A push handle of 32 mm tube with a 27 mm bore hinges on two 14 mm pins, and this piece joins each leg to its pin, 48 mm from the tube's end. Seen from the pin, the leg slopes up and back at 48 degrees and rests against a fixed edge 23 mm above and 4 mm behind; pulled down by 25 degrees, the handle must stop against an upright plate face 41 mm in front. A bracket cheek stands 20 mm outboard of the tube's centre line, the pusher's 400 N act 685 mm above the pins and are shared by both legs, and 800 pieces are needed a year.

Each leg brings 200 N x 685 mm = 137 N m to the upper stop. I let the hinge piece itself touch both stops, so the thin tube is never pressed on its side.

It is one laser-cut profile in 20 mm S355, 25 mm wide round the pin. At the upper stop the full section has a modulus of 20 x 25² / 6 = 2,083 mm³, which gives 66 MPa; the narrower tongue above it would see about 125 MPa even without help from the tube. The straight flank lies on the fixed edge. A rounded heel, centred 35 mm from the pin, swings forward and meets the plate face after 25 degrees.

At the top a tongue 18 mm wide and 20 mm long enters the tube. With sharp corners its section of 18 x 20 would have a diagonal of 26.9 mm, which leaves only 0.1 mm in the 27 mm bore. Many pieces would not go in: rolled 20 mm plate may be up to 1 mm thicker, and the diagonal is then 27.7 mm. So the tongue's four long edges are ground to a chamfer of 1.5 mm, which brings even the thickest plate down to 25.8 mm across the corners. The tongue has play in the bore, so a jig must centre it for welding. The pin hole is drilled and reamed after that, in line with its partner.

The model, in CadQuery:

```python
"""Handle eye. The pin is at the origin and +Y runs up the sloping leg.
Its tongue is welded into the tube; the flank meets the fixed edge, the heel the upright plate face."""

from math import acos, cos, degrees, radians, sin
import cadquery as cq

REAR_X = -509
CROSS_BOX = (140, 80, 5, 10)
FRAME_REAR = REAR_X - CROSS_BOX[0] / 2
HANDLE_X = -626
HANDLE_SLOPE = 48
HANDLE_FOLD = 25
HANDLE_START = 48
HANDLE_PIN, EYE_T, EYE_W, HEEL_L, TONGUE = 14, 20, 25, 35, (18, 20)
TONGUE_CHAMFER = 1.5  # lets the tongue into the 27 mm bore, also in plate 1 mm over its thickness
BRACKET_T = 6
BRACKET_X = FRAME_REAR - BRACKET_T

r = EYE_W / 2
heel = radians(HANDLE_SLOPE - HANDLE_FOLD - 90) - acos((BRACKET_X - HANDLE_X - r) / HEEL_L)

eye = (
    cq.Workplane("XY")
    .moveTo(r, HANDLE_START)
    .lineTo(-r, HANDLE_START)
    .lineTo(-r, 0)
    .threePointArc((0, -r), (r, 0))
    .close()
    .extrude(EYE_T / 2, both=True)
)
tongue = (
    cq.Workplane("XY")
    .center(0, HANDLE_START + TONGUE[1] / 2)
    .rect(*TONGUE)
    .extrude(EYE_T / 2, both=True)
    .edges("|Y and (>Z or <Z)")
    .chamfer(TONGUE_CHAMFER)
)
heel_arm = (
    cq.Workplane("XY")
    .center(HEEL_L / 2 * cos(heel), HEEL_L / 2 * sin(heel))
    .slot2D(HEEL_L + EYE_W, EYE_W, degrees(heel))
    .extrude(EYE_T / 2, both=True)
)

result = (
    eye.union(tongue)
    .union(heel_arm)
    .faces(">Z")
    .workplane(origin=(0, 0, 0))
    .hole(HANDLE_PIN)
)
```
